- Carries one finger of a robot gripper along two rails; 100 a year.
- Datum: the link's pin at y = 0, y outward; x = 0 in the rails' mid-plane, x toward the fingertip.
- Rails: 10 × 10 mm, along y, centres at z = ±14, with slots 2.8 deep for the strips.
- Guides: an acetal strip for each rail, 2.70 thick at x = 0, whose root is 4 deep and runs from y = -17.5 to 15; above the root it is 2.6 high.
- Link: swings on an M3 screw along x; its bush seats at x = -8.4.
- Finger: root face at x = 10, M3 threads at y = -7, z = ±23.
- Limits: the opposite carriage at y = -19.5; end stops at y = 17 between the rails; rail nuts beyond y = 11 in front of them.
- Load: the link pushes with up to 72 N at x = -10; the finger presses at x = 47.

Link and finger push 57 mm apart, so gripping twists the carriage with at most 72 × 0.057 = 4.1 Nm. Length along the rails resists that. The slider fills the room from y = -19.5 to 17, 36.5 mm, and the twist becomes about 84 N at each end of each strip.

While closing on nothing, the link pushes only 10 mm beside the guides. Even with friction of 0.2 that needs 2 × 0.2 × 10 = 4 mm of guide length, so it won't jam. While gripping, friction may take half of the push.

I print it in PA12 powder, as it has a boss and slots in several directions. The strips press into slots 2.62 wide, 0.08 tight. Powder printing holds such a slot only to about 0.2 mm, so it is drawn 2.4 wide and filed out on both sides alike until its strip presses in. Only acetal rubs. Along x the strips have just 0.15 mm of play to each side, and the body keeps 0.3 mm from the rails. Along z, a slider 17.4 mm thick with slots as deep as the strips' roots would leave a strip's edge at 8.7 + 2.6 = 11.3, 0.5 mm short of the floor of the rail's slot, and the slanting link would bring the nylon onto the rail first, after 0.3. So the slider is 16.8 mm thick along z, and the strips' slots are 3.5 deep. The strips' edges end at 8.4 - 3.5 + 4 + 2.6 = 11.5 and touch after 0.3 mm, the nylon only after 0.6. That leaves room for the 0.2 mm by which printing may miss a slot's depth either way.

A 4.7 mm plate passes in front of the rails to the finger screws at z = ±23, where their heads clear the rails. It ends at y = 9, short of the rail nuts. A 9 mm boss reaches back to the link and takes a threaded insert.

The model, in CadQuery:

```python
"""Carriage. Runs between the rails with an acetal gib in each; its pin is at y = 0. The rails' mid-plane, x = 0 in the brief, is x = 60 here."""

import cadquery as cq

SIDES = (1, -1)
SLIDE_PLAY = 0.3
CLEAR = {2: 2.3, 2.5: 2.8, 3: 3.4, 3.5: 3.9, 4: 4.5, 5: 5.5}
INSERT_D = {2.5: 3.5, 3: 4}
INSERT_HOLE = 7
HORN_H = 2
GRIP_FACE = 41
BRACKET_H = 38
RAIL = 10
RAIL_X = 60
RAIL_Z = 14
RAIL_SLOT = [(1.5, -1), (1.5, 1.1), (2.5, 1.1), (2.5, 1.6), (1.4, 2.8)]
CRANK_T = 5.2
LINK_W = 9
BUSH_H = 3.4
CRANK_X = GRIP_FACE + HORN_H
PIVOT_X = CRANK_X + CRANK_T
PIN_SHUT = 19.5
PIN_TOUCH = 21
CARRIAGE_OUT, CARRIAGE_FACE, SLIDER_OUT = 9, 70, 17
GIB_T = 2 * RAIL_SLOT[0][0] - SLIDE_PLAY  # the play also takes up the offset between the two rails' slots
GIB_ROOT = 4
GIB_END = 2
GIB_RAISE = 0.5  # the slots are this much shallower than the gibs' roots, so that the gibs touch the rails before the nylon does
GIB_STOCK = 0.3  # the slots are drawn this much narrower than the gibs, and filed out on both sides until these press in
FINGER_W = 56
PAD_T = 6
FINGER_SCREWS = [(-7, s * 23) for s in SIDES]  # from the pin


def about_x(half):
    return [*half, *[(x, -y) for x, y in reversed(half)]]


CARRIAGE_BACK = RAIL_X + RAIL / 2 + SLIDE_PLAY
SLIDER_HALF = RAIL_Z - RAIL / 2 - 2 * SLIDE_PLAY  # twice the gibs' own play along z
GIB_SPAN = (GIB_END - PIN_SHUT, SLIDER_OUT - GIB_END)

span = (-PIN_SHUT, CARRIAGE_OUT)
face = about_x([(span[1], BRACKET_H / 2), (0, FINGER_W / 2), (PAD_T - PIN_TOUCH, FINGER_W / 2), (span[0], BRACKET_H / 2)])
plate = (
    cq.Workplane("YZ", origin=(CARRIAGE_BACK, 0, 0))
    .polyline(face)
    .close()
    .extrude(CARRIAGE_FACE - CARRIAGE_BACK)
    .edges("|X")
    .fillet(2)
)

slider = (
    cq.Workplane("YZ", origin=(RAIL_X - RAIL / 2, 0, 0))
    .center((SLIDER_OUT - PIN_SHUT) / 2, 0)
    .rect(SLIDER_OUT + PIN_SHUT, 2 * SLIDER_HALF)
    .extrude(CARRIAGE_BACK - (RAIL_X - RAIL / 2))
)

slot_depth = GIB_ROOT - GIB_RAISE
gib_slots = (
    cq.Workplane("XY", origin=(RAIL_X, sum(GIB_SPAN) / 2, 0))
    .pushPoints([(0, 0, s * (SLIDER_HALF - slot_depth / 2)) for s in SIDES])
    .box(GIB_T - GIB_STOCK, GIB_SPAN[1] - GIB_SPAN[0], slot_depth)
)

pin_end = cq.Workplane("YZ", origin=(PIVOT_X + BUSH_H, 0, 0))
boss = pin_end.circle(LINK_W / 2).extrude(RAIL)
insert_hole = pin_end.circle(INSERT_D[3] / 2).extrude(INSERT_HOLE)

screw_holes = (
    cq.Workplane("YZ", origin=(CARRIAGE_BACK, 0, 0))
    .pushPoints(FINGER_SCREWS)
    .circle(CLEAR[3] / 2)
    .extrude(RAIL)
)

result = (
    plate.union(slider)
    .cut(gib_slots)
    .union(boss)
    .cut(insert_hole)
    .cut(screw_holes)
)
```
